Before a crimping press closes, a see-through guard, 300 a year, drops 25 mm round the front and sides of the dies until its edge is 2.8 mm above the crimp's centre, the datum here with the guard shut, and no gap over 6 mm may remain beside it. A lower guard rises to 2.8 mm below that centre. The upper one hangs on sliders whose faces lie 52 mm forward, is driven with up to 41 N at its right side, 41 mm back and 68 mm up, and passes between frame plates 72 mm across and covers 93 mm apart; the plates' throat ends 29.5 mm back. Shut, it must press a valve stem on the right, 65 mm back and 59 mm up, and on the left an edge 70 mm back must hold in an 8 mm roller, 88 mm up, by 2 mm until the last 4.5 mm of travel, then free it. With the guard up and the dies shut, a key must pass through the middle of its front to a tool holder's screw, 45 mm up.

Front and sides in one piece leave no joints for a finger, so the guard is a U. I bend it hot from a 5 mm polycarbonate strip, which is clear and tough and needs no mould, then rout its edges and drill it.

It is 88 mm wide outside, which leaves 3 mm to each plate and 2.5 mm to each cover. The sides reach 27 mm behind the crimp's centre. That leaves a gap of about 4.6 mm to the plates' chamfered corners. The guard's lower rear corners have a radius of only 1 mm: with 6 mm on both guards, the slit between them would widen to about 7 mm at its rear ends, over the 6 mm limit. I ask the lower guard's designer for 1 mm too, at the two corners facing these. With both, about 5.6 mm is left there, as in the rest of the slit. Until the lower guard has them, the limit is missed: 6 mm there and 1 mm here leave about 6.4 mm.

Each side has a tongue that runs 70 mm back, inside the covers. The right one takes the drive in two inserts, and its lower edge presses the valve stem when the guard is shut. The left one works the other way: its straight rear edge, about 22 mm long, holds the roller in, and a 30° ramp lets it out only near the end. The two valves thus check the same guard by opposite movements.

Four screws hold the front to its sliders, with their heads sunk by 1.5 mm.

CAD program (FreeCAD, mm):

```python
"""Upper guard, drawn open, 25 mm above its shut place. x runs to the right, y back and z up; the crimp's centre lies at (0, -88, 157)."""

import FreeCAD as App
import Part
from FreeCAD import Vector
from math import cos, radians, sin, tan

RIGHT = Vector(1, 0, 0)
BACK = Vector(0, 1, 0)
UP = Vector(0, 0, 1)
HANDS = (-1, 1)  # left, right
CLEAR = {3: 3.4, 4: 4.5, 5: 5.5, 6: 6.6, 8: 9}
ANVIL_TOP = 96
SHORT_STROKE = 5.4
HOLDER_H = 18
LOWER_SEAT_H = 12
GROOVE_Z = -5
LOWER_ADAPTER_H = 25
UPPER_ADAPTER_H = 16
DIE_SHUT_H = 12
NEST_AXIS = 6
LOWER_HOLDER_Z = ANVIL_TOP + LOWER_SEAT_H
LOWER_ADAPTER_Z = LOWER_HOLDER_Z + HOLDER_H
LOWER_DIE_Z = LOWER_ADAPTER_Z + LOWER_ADAPTER_H
CRIMP_Z = LOWER_DIE_Z + NEST_AXIS
UPPER_DIE_Z = LOWER_DIE_Z + DIE_SHUT_H + SHORT_STROKE
UPPER_ADAPTER_Z = UPPER_DIE_Z + UPPER_ADAPTER_H
UPPER_HOLDER_Z = UPPER_ADAPTER_Z + HOLDER_H
GUARD_T, GUARD_X, GUARD_Y, GUARD_REAR, GUARD_CORNER_R = 5, 44, -145, -61, 6
GUARD_R = 2 * GUARD_T  # outside of the hot bend
GUARD_TRAVEL, GUARD_SINK, GUARD_SINK_D = 25, 1.5, 7
GUARD_SLIT = 5.6  # left for the wire between the shut guards, centred on the crimp
GUARD_SLIT_R = 1  # rear corners at the slit; the lower guard needs them too, as 6 on either guard breaks the 6 mm limit
GUARD_OPEN = GUARD_SLIT / 2 + GUARD_TRAVEL
UPPER_GUARD_Z = (CRIMP_Z + GUARD_OPEN, 322)
UPPER_TONGUE_Z, LOWER_TONGUE_TOP, TONGUE_Y, SHOULDER_Y = (241, 262), 121, -18, -50
GUARD_HOLE_D = 6
UPPER_KEY_HOLE_Z = UPPER_HOLDER_Z - SHORT_STROKE - GROOVE_Z
SLIDER_PITCH = 14
UPPER_SLIDERS = (258.5, 310.5)
ACTUATOR_Y = -47
CARRIER_H = 14
CARRIER_SCREW = 6.5
INSERT_D, ROD_NUT_H = 4, 2
GUARD_EDGE = {-1: LOWER_TONGUE_TOP, 1: UPPER_TONGUE_Z[0]}  # the lower guard is worked on the left, the upper on the right
STEM_PRESS = 2
ROLLER_D = 8
GUARD_ROLLER_Z, RAMP_ANGLE, RAMP_L = {-1: 117, 1: 245}, 30, 6  # a ramp on each guard frees its roller only when the guard is shut
RAMP_RUN = (STEM_PRESS + ROLLER_D / 2 * (1 / cos(radians(RAMP_ANGLE)) - 1)) / tan(radians(RAMP_ANGLE))


def rounded(corners):
    """A face through corners (x, y) or (x, y, radius)."""
    points, stops = [Vector(c[0], c[1], 0) for c in corners], []
    for k, corner in enumerate(corners):
        here, radius = points[k], corner[2] if len(corner) > 2 else 0
        back, on = (points[k - 1] - here).normalize(), (points[(k + 1) % len(points)] - here).normalize()
        half = back.getAngle(on) / 2
        crown = here + (back + on).normalize() * (radius / sin(half) - radius) if radius else None
        stops.append((here + back * (radius / tan(half)), crown, here + on * (radius / tan(half))))
    edges = []
    for k, (start, crown, end) in enumerate(stops):
        if (start - stops[k - 1][2]).Length > 1e-6:
            edges.append(Part.makeLine(stops[k - 1][2], start))
        if crown is not None:
            edges.append(Part.Arc(start, crown, end).toShape())
    return Part.Face(Part.Wire(edges))


def folded(corners, thickness):
    """The section of a bent sheet: one face runs through corners, the metal lies to its right."""
    points = [Vector(c[0], c[1], 0) for c in corners]
    ways = [(b - a).normalize() for a, b in zip(points, points[1:])]
    other = []
    for corner, here, before, after in zip(corners, points, [ways[0], *ways], [*ways, ways[-1]]):
        mean = before + after
        spot = here + Vector(mean.y, -mean.x, 0) * (thickness / (1 + before.dot(after)))
        radius = corner[2] + (thickness if before.cross(after).z > 0 else -thickness) if len(corner) > 2 else 0
        other.append((spot.x, spot.y, radius))
    return rounded([*corners, *reversed(other)])


def bore(points, way, d, depth):
    """Flat-bottomed or through holes from points on a face."""
    return [Part.makeCylinder(d / 2, depth, Vector(*p), way) for p in points]


def slider_screws(sliders):
    return [z + hand * SLIDER_PITCH / 2 for z in sliders for hand in HANDS]


def guard(hand, heights, left, right, sliders, key_hole_z):
    """A clear U in the product's frame; left and right are the rear edges of its sides, from the foot up."""
    start = GUARD_Y + GUARD_R + 1
    section = folded([(GUARD_X, start), (GUARD_X, GUARD_Y, GUARD_R), (-GUARD_X, GUARD_Y, GUARD_R), (-GUARD_X, start)], GUARD_T)
    bend = section.translated(UP * heights[0]).extrude(UP * (heights[1] - heights[0]))
    sides = []
    for x, edge in ((-GUARD_X, left), (GUARD_X - GUARD_T, right)):
        side = rounded([(start, heights[0]), *edge, (start, heights[1])])
        side.Placement = App.Placement(Vector(x, 0, 0), App.Rotation(Vector(1, 1, 1), 120))  # x to y, y to z
        sides.append(side.extrude(RIGHT * GUARD_T))
    body = bend.multiFuse(sides).removeSplitter()
    screws = [(0, GUARD_Y, z) for z in slider_screws(sliders)]
    holes = bore(screws, BACK, CLEAR[3], GUARD_T)
    holes += bore(screws, BACK, GUARD_SINK_D, GUARD_SINK)
    holes += bore([(hand * GUARD_X, ACTUATOR_Y + way * CARRIER_SCREW, GUARD_EDGE[hand] + hand * (ROD_NUT_H + CARRIER_H / 2)) for way in HANDS], RIGHT * -hand, INSERT_D, GUARD_T)
    holes += bore([(0, GUARD_Y, key_hole_z)], BACK, GUARD_HOLE_D, GUARD_T)  # a key reaches the holder's screw
    for hole in holes:
        body = body.cut(hole)
    return body.removeSplitter()


def ramp_tongue(hand):
    """On a guard's left side, from the foot up: its rear edge forces a roller valve in, from the ramp on."""
    edge, crest = GUARD_EDGE[hand], GUARD_ROLLER_Z[hand] + hand * (GUARD_TRAVEL - RAMP_RUN)
    toe = crest + hand * RAMP_L
    return [(GUARD_REAR, edge, 3), (TONGUE_Y, edge, 2), (TONGUE_Y, crest, 2), (TONGUE_Y - RAMP_L * tan(radians(RAMP_ANGLE)), toe, 2), (GUARD_REAR, toe, GUARD_CORNER_R)][::hand]


(foot, top), (under, over), r = UPPER_GUARD_Z, UPPER_TONGUE_Z, GUARD_CORNER_R
left = [(GUARD_REAR, foot, GUARD_SLIT_R), *ramp_tongue(1), (GUARD_REAR, top, r)]
right = [(GUARD_REAR, foot, GUARD_SLIT_R), (GUARD_REAR, under, 3), (TONGUE_Y, under, 2), (TONGUE_Y, over, r), (SHOULDER_Y, over, r), (SHOULDER_Y, top, 2)]

result = guard(1, UPPER_GUARD_Z, left, right, UPPER_SLIDERS, UPPER_KEY_HOLE_Z)
Part.show(result)
```
